- Holds the root of one rotor arm between the two deck plates of a spraying drone.
- Datum: the arm's axis, midway between the decks; x runs outward from the seat's inner end.
- Decks: 2 mm thick, inner faces 52 mm apart. Each has 4.5 mm holes at x = 8 and 32, 22.5 mm to either side, and one at x = 20 on the axis. The screws are M4 x 10, the one on the axis M4 x 12.
- Arm root: an octagonal tube with corners rounded to a 4 mm radius, 33.85 mm across flats up to x = 40, where a 35 mm shoulder begins. It is bonded in. Cross holes of 4.2 mm at x = 20, top and bottom, are there to hold it should the bond fail.
- Load: 160 N of lift, giving 104 N m at the seat, and 7 N m of motor torque.
- Room on the decks: 42 mm along the arm, 58 mm across.
- Wet with pesticide; 1,200 a year.

The 104 N m must reach both decks as a couple: 104 / 0.052 = 2.0 kN each, or 500 N for each of four M4 screws. So the seat fills the full 52 mm and has solid corners where the threads get about 11 mm of metal.

Everything else can be hollow. A 2.5 mm ring surrounds the bore, 1.6 mm skins join the corners at the sides, and a 10 mm rib above and below takes the middle screw. That screw's tip stands in the tube's cross hole.

The section is the same from end to end, so I saw 40 mm lengths from an aluminium profile. The bore needs accuracy, so it is broached to 34 mm across flats, which leaves 0.075 mm a side for adhesive. A 0.3 mm chamfer leads the tube in. The seat is 56 mm wide, inside the deck's 58 mm.

The model, in CadQuery:

```python
"""Arm seat. A length of extrusion along x."""

import math

import cadquery as cq

DECK_GAP = 52
SEAT_L, SEAT_W, SEAT_SKIN, SEAT_RING, SEAT_RIB, SEAT_THREAD = 40, 56, 1.6, 2.5, 10, 13
SEAT_SCREWS = [(x, y) for x in (8, 32) for y in (-22.5, 22.5)]
ROOT_R = 3.5
ROOT_SEAT = 34


def drilled(spots, d, depth):
    return (
        cq.Workplane("XY", origin=(0, 0, DECK_GAP / 2))
        .pushPoints(spots)
        .circle(d / 2)
        .extrude(-depth)
    )


def octagon(across, corner):
    """A bar along x, with flats square to y and z."""
    flat = across / 2
    half = flat * math.tan(math.radians(22.5))
    points = [
        (flat, -half),
        (flat, half),
        (half, flat),
        (-half, flat),
        (-flat, half),
        (-flat, -half),
        (-half, -flat),
        (half, -flat),
    ]
    return (
        cq.Workplane("YZ")
        .polyline(points)
        .close()
        .extrude(SEAT_L)
        .edges("|X")
        .fillet(corner)
    )


voids = (
    cq.Workplane("YZ")
    .rect(SEAT_W - 2 * SEAT_SKIN, 30)
    .extrude(SEAT_L)
    .union(
        cq.Workplane("YZ")
        .rarray(SEAT_RIB + 12, 47, 2, 2)
        .rect(12, 12)
        .extrude(SEAT_L)
    )
    .cut(octagon(ROOT_SEAT + 2 * SEAT_RING, 4))
)

# the bore, with its mouth chamfered at the far end
mouth = cq.selectors.BoxSelector(
    (SEAT_L - 1, -ROOT_SEAT / 2 - 1, -ROOT_SEAT / 2 - 1),
    (SEAT_L + 1, ROOT_SEAT / 2 + 1, ROOT_SEAT / 2 + 1),
)
seat = (
    cq.Workplane("YZ")
    .rect(SEAT_W, DECK_GAP)
    .extrude(SEAT_L)
    .edges("|X")
    .fillet(1)
    .cut(octagon(ROOT_SEAT, ROOT_R))
    .faces(">X")
    .edges(mouth)
    .chamfer(0.3)
    .cut(voids)
)

screws = drilled(SEAT_SCREWS, 4, SEAT_THREAD)
seat = seat.cut(screws).cut(screws.mirror("XY"))
seat = seat.cut(drilled([(SEAT_L / 2, 0)], 4, DECK_GAP))

result = seat
```
